On a seed drum, air jets from a round bar blow surplus seeds loose. Some would fly away from the hopper. Design the shield that stops them.

It is fixed to the 20 mm bar, which has four M4 threads in line along its side. Take the first, at the front, as datum: the others are 60, 230 and 450 mm behind it. The jets lie between 163 and 417 mm. In the plane that touches the bar at the threads, the drum's surface is 45 mm below the line of screws. Seeds still held on the drum stand up to 3 mm proud and must pass freely.

Loads are only air and light seed, in damp air. The shield comes off for cleaning. The yearly need is 25.

Nothing here needs a fold: the plane that touches the bar already points at the drum. So the shield is a flat strip, laser-cut from 1.5 mm S235 and zinc plated against the damp.

It hangs 40 mm below the screws and ends 5 mm from the drum. Held seeds, 3 mm proud, pass with 2 mm to spare. A strip that hangs only 32 mm leaves a gap of 13 mm, and loose seeds that the air drives low along the drum pass under it with the held ones. Loose seeds that skim the drum lower than 5 mm will still get by. It also stands 14 mm above the screws.

Lengthwise it is 485 mm, from 15 mm in front of the first screw to 20 mm behind the last. That covers the jets with more than 50 mm beyond the rearmost.

Four 4.5 mm holes match the M4 threads. The corners have a 2 mm radius, since hands reach here when it is cleaned.

The part in FreeCAD (millimetres):

```python
"""Blast shield."""

import FreeCAD as App
import Part
from FreeCAD import Vector

THIN = 1.5
SHIELD_Y = (-15, 470)
SHIELD_SCREWS = (0, 60, 230, 450)


def make_plate(x0, x1, y0, y1, t, d, places, r):
    plate = Part.makeBox(x1 - x0, y1 - y0, t, Vector(x0, y0, 0))
    corners = [e for e in plate.Edges if abs(e.CenterOfMass.z - t / 2) < 1e-6]
    plate = plate.makeFillet(r, corners)
    holes = [Part.makeCylinder(d / 2, t + 2, Vector(x, y, -1)) for x, y in places]
    return plate.cut(holes)


result = make_plate(-40, 14, *SHIELD_Y, THIN, 4.5, [(0, y) for y in SHIELD_SCREWS], 2)  # ends 5 from the drum, whose held seeds stand 3 proud
Part.show(result)
```
